One housing carries six line spools in a row on the face of a motor plate, 150 a year. From that face and the middle of the row, the shafts are at 16, 42 and 68 mm to each side and 25 mm above the table; each spool is 23.6 mm across up to 17 mm out, turns in a bush 10 mm outside and 16 long that ends at 38 mm, and has two coil springs up to 14.4 mm across behind it, seated at 31 mm, one of which needs a hole for its end 7 mm off the axis. Each line leaves upward, 14.6 mm out and 11.3 mm beside its shaft, into an M5 sheath stop that pushes down with up to 84 N; slack 0.6 mm line must not jump a spool, and a 2 mm pin 9.2 mm off each axis, which reaches 21 mm out, must stop the spools, from front to rear, after 117, 304, 334, 184, 282 and 290°. A 6 mm release rod passes below all shafts, 10.5 mm down and 6 mm out, and the spools may slide 1.8 mm further out when it lifts them; its lever's stop screw needs an M3 thread in the front end, 9 mm further out than the rod; the plate offers holes for 4 mm dowels at 55 mm, 13 mm up, and M4 threads at 42 mm, 16 mm up; and a sensor strip needs M3 threads at 29 and 80 mm to each side.

The bores, dowels and stop grooves must agree with one another, so I mill them from one piece of 6061 in one set-up. It measures 168 x 35 x 38 mm, and beyond 20.5 mm it narrows to a spine round the bushes to save weight.

Each spool runs in a 24 mm bore. The gap of 0.2 mm is too small for 0.6 mm line to climb out. At a 26 mm pitch this leaves 2 mm between bores. A groove along each bore lets the line lie beside the spool while it is fitted. Left open, it would make the gap there 1.3 mm, and slack line could climb out. So once the spool is in, and before the block goes on the plate, I close each groove with a 12 mm length of 5 mm nylon rod, filed down to a segment 1.1 mm high and glued at the bore's mouth; this leaves a gap of 0.4 mm at most. To change a line, the segment is prised out first, and a new one glued in after.

Deeper in, a 16.5 mm well holds the springs, and a 10 mm seat the bush. Curved grooves, 2.5 mm wide and 4 deep, give each spool its own travel; the longest still leaves a land of about 2 mm.

The stops' threads enter from the top, so line pull and sheath push balance within the block. A slot below takes the release rod, which bears on its wall between the spools.

The part in build123d (millimetres):

```python
"""Spool block. Its origin lies on the plate's face, in the middle of the row and at the shafts' height: x runs along the row to the rear, y up, z out from the plate.
The lines move the fingers of a glove, whose sizes serve here only to work out each line's stroke, and from it the stop grooves."""

import functools
import math
from build123d import *

ON = (Align.CENTER, Align.CENTER, Align.MIN)
UNDER = (Align.CENTER, Align.CENTER, Align.MAX)
CUT = Mode.SUBTRACT
THUMB_BONE = 47
THUMB_ROOT = Pos(26, 17, -12) * Rot(Z=12) * Rot(Y=45) * Rot(X=-150) * Pos(THUMB_BONE, 0, 0)  # its pad faces the index finger's
DIGITS = {
    "Index": dict(root=Pos(78, 18.5, 0) * Rot(Z=11), joints=("MCP", "PIP", "DIP"), links=(43, 25, 25), pose=(27, 43, 33), ranges=((-15, 85), (0, 90), (-3, 75)),
                  bores=(11, 10, 9), windows=([(19.5, 6, 12, 0), (30, 3, 5, 72)], [(13.5, 5, 11, 0)], [])),
    "Middle": dict(root=Pos(81, -8.5, 1.5) * Rot(Z=-1), joints=("MCP", "PIP", "DIP"), links=(47, 29, 25), pose=(28, 5, 4), ranges=((-15, 85), (0, 90), (-3, 75)),
                   bores=(11, 10, 9), windows=([(10.5, 3, 7, 10), (34, 2.5, 12, 0)], [(16, 4.5, 11, 0)], [])),
    "Thumb": dict(root=THUMB_ROOT, joints=("MCP", "IP"), links=(31, 29), pose=(11, 9), ranges=((-15, 50), (-5, 70)),
                  bores=(12, 11), windows=([(7, 4, 9, -72), (18.5, 3.5, 9, -68)], [(8.5, 4.5, 8, -68)])),
}
FINGERS = ("Index", "Middle")
CLOTH = 1  # thickness of the glove's sleeves
RAIL_OUT = 2.1
RAIL_ANGLE = 35
RAIL_END = 9
FINGER_GUIDES = (((23, 45), (9, 30)), ((8, 28), (5, 18)), ((4.5, 12), (14, 12)))
THUMB_GUIDES = (((14, 42), (5, 15)), ((5, 12), (17, 12)))
GUIDE_OUT = 1.9
LINE_D = 0.6
BELL_LEAVE = 1
SOCKETS = {
    ("Index", "extensor"): DIGITS["Index"]["root"] * Pos(-17, 0, 16.2) * Rot(Z=22) * Rot(Y=16),
    ("Middle", "extensor"): DIGITS["Middle"]["root"] * Pos(-15, 0, 15.6) * Rot(Y=16),
    ("Index", "flexor"): Pos(64, 9.5, -21.5) * Rot(Z=30) * Rot(Y=-16),
    ("Middle", "flexor"): Pos(63, -8, -23.5) * Rot(Z=15) * Rot(Y=-16),
    ("Thumb", "extensor"): THUMB_ROOT * Pos(-16, 0, 17.6) * Rot(Z=-28) * Rot(Y=12),
    ("Thumb", "flexor"): THUMB_ROOT * Pos(-6, 10, -20) * Rot(Z=-33) * Rot(Y=2) * Rot(X=25),
}
LEAD_IN = 0.3
M4_CLEAR = 4.5
TENDONS = [(digit, tendon) for tendon in ("flexor", "extensor") for digit in ("Thumb", "Index", "Middle")]  # front to rear
MOTOR_PITCH = 26
MOTOR_FIRST = 16
MOTOR_Y = sorted(side * (MOTOR_FIRST + k * MOTOR_PITCH) for side in (-1, 1) for k in range(3))
BLOCK_L, BLOCK_T, BLOCK_BELOW, BLOCK_ABOVE, BLOCK_R = 168, 38, 15, 20, 2
BLOCK_STEP, SPINE = 20.5, [(24, 24.5), (20, 33), (15, BLOCK_T)]  # beyond the step the block narrows round its bores: width, top
GUARD_D, GUARD_DEEP, WELL_D, WELL_DEEP = 24, 19, 16.5, 31  # the close bore round a spool keeps its line on; the springs lie in the well
BUSH_SEAT = 10
DRUM_D = 22
DRUM_Z = 14.6
PIN_D = 2
STOP_PIN_AT = 9.2
STOP_PIN_ANGLE = 270
GROOVE_W, GROOVE_DEEP, SPARE_LINE, OVERRUN, THUMB_OVERRUN = 2.5, 4, 1, 7, 1.5
WIND_R = (DRUM_D + LINE_D) / 2
TAKE_UP_TURNS = 15.375
TANG_AT = 7
TANG_HOLE = 1.2
TANG_ANGLE = 180
SPOOL_TANG, BLOCK_TANG = (Rot(Z=TANG_ANGLE + 360 * turns) * Pos(TANG_AT, 0) for turns in (TAKE_UP_TURNS, 0))
ROD_AT = (-10.5, 6)
ROD_JOURNAL = 6
ROD_HOLE = 6.1
ROD_SLOT = 6.2
RELEASE_FACE = Pos(-BLOCK_L / 2, *ROD_AT) * Rot(Y=-90)  # on the block's front end: x outward, y up
PEG_AT = 9
PEG_TAPPED = 5.5
BLOCK_SCREWS = [(-42, 16), (42, 16)]
DOWELS = [(-55, 13), (55, 13)]
DOWEL_DEEP = 6
DOWEL_SEAT = 3.98
ENCODER_SCREWS, BLOCK_THREAD = (-80, -29, 29, 80), 6.5
STOP_THREAD = 5
STOP_PITCH = 0.8
STOP_TAPPED = 10
LINE_WAY = 3.5
LINE_WAY_DEEP = 18
FEED_GROOVE, FEED_GROOVE_D = Rot(Z=20) * Pos(10.6, 0), 5  # along each close bore, from its mouth to the line's way: the line lies in it while the spool goes in, then a glued segment of nylon rod, 12 long and 1.1 high, closes it


def link_frame(digit, k):
    """Link k of a digit in the hand's frame: origin in the joint behind it, x along it, y the joint's axis."""
    return joint_frame(digit, k) * Rot(Y=DIGITS[digit]["pose"][k])


def joint_frame(digit, k):
    """Joint k, lined up with the link behind it."""
    d = DIGITS[digit]
    return link_frame(digit, k - 1) * Pos(d["links"][k - 1], 0, 0) if k else d["root"]


def is_last(digit, k):
    return k + 1 == len(DIGITS[digit]["links"])


def point(frame, *p):
    return (frame * Pos(*p)).position


def around(x, r, angle):
    """A place on a link, at an angle from its back toward +y."""
    return Vector(x, r * math.sin(math.radians(angle)), r * math.cos(math.radians(angle)))


def ring_shift(digit, k):
    """Both fingers have the same first ring, which is set from the joint before it."""
    return DIGITS[digit]["links"][0] - DIGITS["Index"]["links"][0] if digit in FINGERS and not k else 0


def butt(digit, k, side, behind=False):
    """The face where two rails meet at joint k, about the line's mouth: on the link before the joint, or behind it in the joint's frame."""
    d = DIGITS[digit]
    stop = d["ranges"][k][0]
    mouth = around(0, d["bores"][max(k - 1, 0)] + CLOTH + RAIL_OUT, side * RAIL_ANGLE)
    face = Plane(Pos(ring_shift(digit, k), 0, 0) * Rot(Y=-stop / 2) * Plane(mouth, x_dir=mouth.normalized(), z_dir=(1, 0, 0)).location)
    return Plane(Rot(Y=stop) * face.location) if behind else face


def across(place):
    """A plane across a link through a place on it, with its x pointing outward."""
    return Plane(place, x_dir=Vector(0, place.Y, place.Z).normalized(), z_dir=(1, 0, 0))


def rail_ends(digit, k, side):
    """Rear and front face of a rail on link k; -1 is the horn on the hand, in the knuckle's frame."""
    d = DIGITS[digit]
    if k < 0:
        socket, end = d["root"].inverse() * SOCKETS[digit, "extensor"], butt(digit, 0, side, behind=True)
        aim = point(socket.inverse(), *end.origin)
        bell = point(socket, *(BELL_LEAVE * Vector(0, aim.Y, aim.Z).normalized()))
        return across(bell + 0.03 * (end.origin - bell)), end
    if is_last(digit, k):
        return butt(digit, k, side), across(around(RAIL_END, d["bores"][k] + CLOTH + RAIL_OUT + 0.5, side * RAIL_ANGLE))
    return butt(digit, k, side), Plane(Pos(d["links"][k], 0, 0) * butt(digit, k + 1, side, behind=True).location)


def guide_ends(digit, k, side):
    """Rear and front face of a flexor's guide on link k."""
    d, ((rear, low), (front, high)) = DIGITS[digit], (FINGER_GUIDES if digit in FINGERS else THUMB_GUIDES)[k]
    r = d["bores"][k] + CLOTH + GUIDE_OUT
    return across(around(rear + ring_shift(digit, k), r, side * (90 + low))), across(around(d["links"][k] - front, r, side * (90 + high)))


def turned(outline):
    """A round piece from its outline of radius, z."""
    with BuildPart() as piece:
        with BuildSketch(Plane.XZ):
            Polygon(*outline, align=None)
        revolve(axis=Axis.Z)
    return piece.part


def drilled_depth(pitch, depth):
    """How deep the full diameter of a tap drill goes under a blind thread."""
    return depth + 2 * pitch


def tapped_hole(d, pitch, depth):
    core, deep = (d - pitch) / 2, drilled_depth(pitch, depth)
    return turned([(0, 0), (d / 2, 0), (d / 2, -depth), (core, -depth), (core, -deep), (0, -deep - 0.6 * core)])


def blind_hole(d, depth):
    return turned([(0, 0), (d / 2, 0), (d / 2, -depth), (0, -depth - 0.3 * d)])


def groove_ends(digit, tendon):
    """Angles of the centres of a stop groove's round ends."""
    (low, high), play = spool_range(digit, tendon), math.degrees((GROOVE_W - PIN_D) / 2 / STOP_PIN_AT)
    return STOP_PIN_ANGLE + low + play, STOP_PIN_ANGLE + high - play


def mouths(digit, tendon, side):
    """Where a strand enters and leaves each link, from the ferrule out: the link, and the place in the hand's frame."""
    places = [(-1, SOCKETS[digit, tendon].position)]
    if tendon == "extensor":
        places.append((-1, point(DIGITS[digit]["root"], *rail_ends(digit, -1, side)[1].origin)))
    for k in range(len(DIGITS[digit]["links"])):
        places += [(k, point(link_frame(digit, k), *end.origin)) for end in (rail_ends if tendon == "extensor" else guide_ends)(digit, k, side)]
    return places


@functools.cache
def spans(digit, tendon, k):
    """The ends of both strands across joint k, each in the frame of its own link."""
    behind, before = joint_frame(digit, k).inverse(), link_frame(digit, k).inverse()
    return [next((point(behind, *a), point(before, *b)) for (_, a), (link, b) in zip(run, run[1:]) if link == k) for run in (mouths(digit, tendon, side) for side in (-1, 1))]


def span(digit, tendon, k, angle):
    """The free length of line across joint k."""
    return sum((far.rotate(Axis.Y, angle) - near).length for near, far in spans(digit, tendon, k)) / 2


def stroke(digit, tendon):
    """Line that a digit draws out of the sheath as it closes; a flexor gives line back."""
    return sum(span(digit, tendon, k, high) - span(digit, tendon, k, low) for k, (low, high) in enumerate(DIGITS[digit]["ranges"]))


def driven_joint(tendon):
    return int(tendon == "extensor")


def spool_ratio(digit, tendon):
    """Degrees of the spool to one of a joint, while the whole digit closes."""
    low, high = DIGITS[digit]["ranges"][driven_joint(tendon)]
    return round(stroke(digit, tendon) / WIND_R / math.radians(high - low), 2)


def spool_range(digit, tendon):
    """Degrees from a spool's place to its winding stop, clockwise, and to its paying-out stop."""
    d, k = DIGITS[digit], driven_joint(tendon)
    wound, paid = sorted(spool_ratio(digit, tendon) * (end - d["pose"][k]) for end in d["ranges"][k])
    overrun = THUMB_OVERRUN if (digit, tendon) == ("Thumb", "flexor") else OVERRUN
    return round(wound - math.degrees(overrun / WIND_R)), round(paid + math.degrees(SPARE_LINE / WIND_R))


guard, well, seat = GUARD_D / 2, WELL_D / 2, BUSH_SEAT / 2
with BuildPart() as block:
    with BuildSketch():
        with Locations((0, (BLOCK_ABOVE - BLOCK_BELOW) / 2)):
            RectangleRounded(BLOCK_L, BLOCK_ABOVE + BLOCK_BELOW, BLOCK_R)
    extrude(amount=BLOCK_STEP)
    for width, top in SPINE:
        Box(BLOCK_L, width, top, align=ON)
    with BuildSketch(Plane.XY.offset(GUARD_DEEP)):
        for y, tendon in zip(MOTOR_Y, TENDONS):
            start, end = groove_ends(*tendon)
            with Locations(Pos(y, 0) * Rot(Z=start)):
                SlotArc(Edge.make_circle(STOP_PIN_AT, start_angle=0, end_angle=end - start), GROOVE_W)
    extrude(amount=GROOVE_DEEP, mode=CUT)
    with Locations(*[(y, 0, 0) for y in MOTOR_Y]):
        add(turned([(0, 0), (guard + LEAD_IN, 0), (guard, LEAD_IN), (guard, GUARD_DEEP), (well, GUARD_DEEP), (well, WELL_DEEP), (seat, WELL_DEEP),
                    (seat, BLOCK_T - LEAD_IN), (seat + LEAD_IN, BLOCK_T), (0, BLOCK_T)]), mode=CUT)
        with Locations(BLOCK_TANG):
            Cylinder(TANG_HOLE / 2, BLOCK_T, align=ON, mode=CUT)
        with Locations(Pos(WIND_R, BLOCK_ABOVE, DRUM_Z) * Rot(X=-90)):
            add(tapped_hole(STOP_THREAD, STOP_PITCH, STOP_TAPPED), mode=CUT)
            add(blind_hole(LINE_WAY, LINE_WAY_DEEP), mode=CUT)
        with Locations(FEED_GROOVE):
            Cylinder(FEED_GROOVE_D / 2, DRUM_Z, align=ON, mode=CUT)
    with BuildSketch(Plane.XZ.offset(BLOCK_BELOW)):  # the release rod bears on this slot's wall between the spools
        with Locations((0, ROD_AT[1])):
            SlotOverall(BLOCK_L - 2 * ROD_JOURNAL, ROD_SLOT)
    extrude(amount=-BLOCK_BELOW - ROD_AT[0] - ROD_SLOT / 2, mode=CUT)
    with Locations(RELEASE_FACE):
        Cylinder(ROD_HOLE / 2, BLOCK_L, align=UNDER, mode=CUT)
        with Locations((PEG_AT, 0)):
            add(tapped_hole(3, 0.5, PEG_TAPPED), mode=CUT)
    with Locations(*BLOCK_SCREWS):
        Cylinder(M4_CLEAR / 2, BLOCK_STEP, align=ON, mode=CUT)
    with Locations(*DOWELS):
        r = DOWEL_SEAT / 2
        add(turned([(0, 0), (r + LEAD_IN, 0), (r, LEAD_IN), (r, DOWEL_DEEP + 1), (0, DOWEL_DEEP + 1 + 0.6 * r)]), mode=CUT)
    with Locations(*[(x, 0, BLOCK_T) for x in ENCODER_SCREWS]):
        add(tapped_hole(3, 0.5, BLOCK_THREAD), mode=CUT)

result = block.part
```
